A walking robot of 114 kg needs a sole under the force sensor of each foot, two a year. The sensor is 76 mm across and its underside lies 14 mm above the floor; it has four M6 threads, 13 mm deep, on a 56 mm circle, at 45 degrees to the walking direction. Two rubber bands, 20 mm wide and 2 mm thick, wrap crosswise round the sole, centred 99 mm ahead of the sensor's axis and 96 mm behind it, and only they touch the dry, flat floor. The feet's centres are 180 mm apart, and the whole weight, 1,118 N, can come onto the outer edge of the front band.

The 14 mm under the sensor, less a 2 mm band, leaves 12 mm for the sole. I mill it from 7075 plate, 240 × 150 mm, which leaves 26 mm between the two feet with their bands on. The M6 heads are 6 mm high, so they sink into 6 mm counterbores and stay clear of the floor.

To save weight I pocket the top 6 mm deep between the bands. An 80 mm round seat stays for the sensor, full thickness stays under the bands, and 8 mm rims run along the sides. The worst section is at the edge of that seat, 69 mm from the front band's outer edge: 1,118 × 0.069 = 77 N m. With floor and rims together that gives about 106 MPa at the top of the rims. 7075-T6 yields near 500, so a hard landing is covered too.

CAD program (CadQuery, mm):

```python
"""Foot plate. Pocketed between the two bands, round a seat for the force sensor.

The origin is on the sensor's axis, 124 mm above the floor, at the height of the ankle; -x is ahead.
"""

import cadquery as cq

ANKLE_HEIGHT = 124
CLEARANCE, COUNTERBORE = 6.6, 11  # M6

FOOT_X, FOOT_WIDTH, FOOT_THICK, FOOT_POCKET, FOOT_RIM = (-122, 118), 150, 12, 6, 8
BAND_X, BAND_WIDTH, BAND_THICK = (-99, 96), 20, 2
FOOT_UNDER = BAND_THICK - ANKLE_HEIGHT
ANKLE_SENSOR_D, ANKLE_SENSOR_CIRCLE = 76, 56
SOLE_SUNK = 6


def slab(x0, x1, width, start, end, radius):
    """A plate from start to end in z, with its upright edges rounded."""
    return (
        cq.Workplane("XY", origin=((x0 + x1) / 2, 0, start))
        .rect(x1 - x0, width)
        .extrude(end - start)
        .edges("|Z")
        .fillet(radius)
    )


top = FOOT_UNDER + FOOT_THICK
seat = (
    cq.Workplane("XY", origin=(0, 0, top - FOOT_POCKET))
    .circle((ANKLE_SENSOR_D + 4) / 2)
    .extrude(FOOT_POCKET)
)
pocket = slab(
    BAND_X[0] + BAND_WIDTH / 2 + 2,
    BAND_X[1] - BAND_WIDTH / 2 - 2,
    FOOT_WIDTH - 2 * FOOT_RIM,
    top - FOOT_POCKET,
    top,
    8,
).cut(seat)

foot = (
    slab(*FOOT_X, FOOT_WIDTH, FOOT_UNDER, top, 4)
    .cut(pocket)
    .faces("<Z")
    .workplane(origin=(0, 0, FOOT_UNDER))
    .polarArray(ANKLE_SENSOR_CIRCLE / 2, 45, 360, 4)
    .cboreHole(CLEARANCE, COUNTERBORE, SOLE_SUNK)
)

result = foot
```
